After 172 thin steel sheets are pushed onto a motor shaft against a collar, this part closes the stack from behind and keeps it tight; it takes the sheets' spring-back but no torque. From the stack's rear face, the shaft offers a ground seat of 22.04 mm for 5 mm, with a keyway 5 mm wide and 1.4 mm deep running through it, and a fixed plate stands 7 mm behind. The sheets have windows that begin 13.5 mm from the axis and must stay open for balancing; the rotor reaches 5,500 rpm, and 1,200 are built a year.

A plain press-fit ring does this without a thread or groove in the shaft. The 22 mm bore is 0.04 mm tight on the seat. With a 27 mm outside that gives about 64 MPa of pressure, and, over the 4.2 mm between the chamfers, 64 x π x 22 x 4.2 x 0.12 = 2.2 kN of grip, a little less for the keyway. That is ample for spring-back.

The outside stops at 27 mm so that the ring leaves the balancing windows open. The length of 5 mm uses the whole seat and stays 2 mm clear of the fixed plate.

The ring is turned from C45 bar, with the pressing face, bore and outside cut in one holding. The face is then square to the bore and presses the sheets evenly. Chamfers of 0.5 mm on that face lead the bore onto the shaft.

The part in CadQuery (millimetres):

```python
"""Stack ring."""

import cadquery as cq

LEAD = 0.5  # lead-in chamfers
STACK_RING_D = 27
STACK_RING_BORE = 22
STACK_RING_L = 5

ring = (
    cq.Workplane("XY")
    .circle(STACK_RING_D / 2)
    .circle(STACK_RING_BORE / 2)
    .extrude(STACK_RING_L)
    .faces("<Z")
    .edges()
    .chamfer(LEAD)
)

result = ring
```
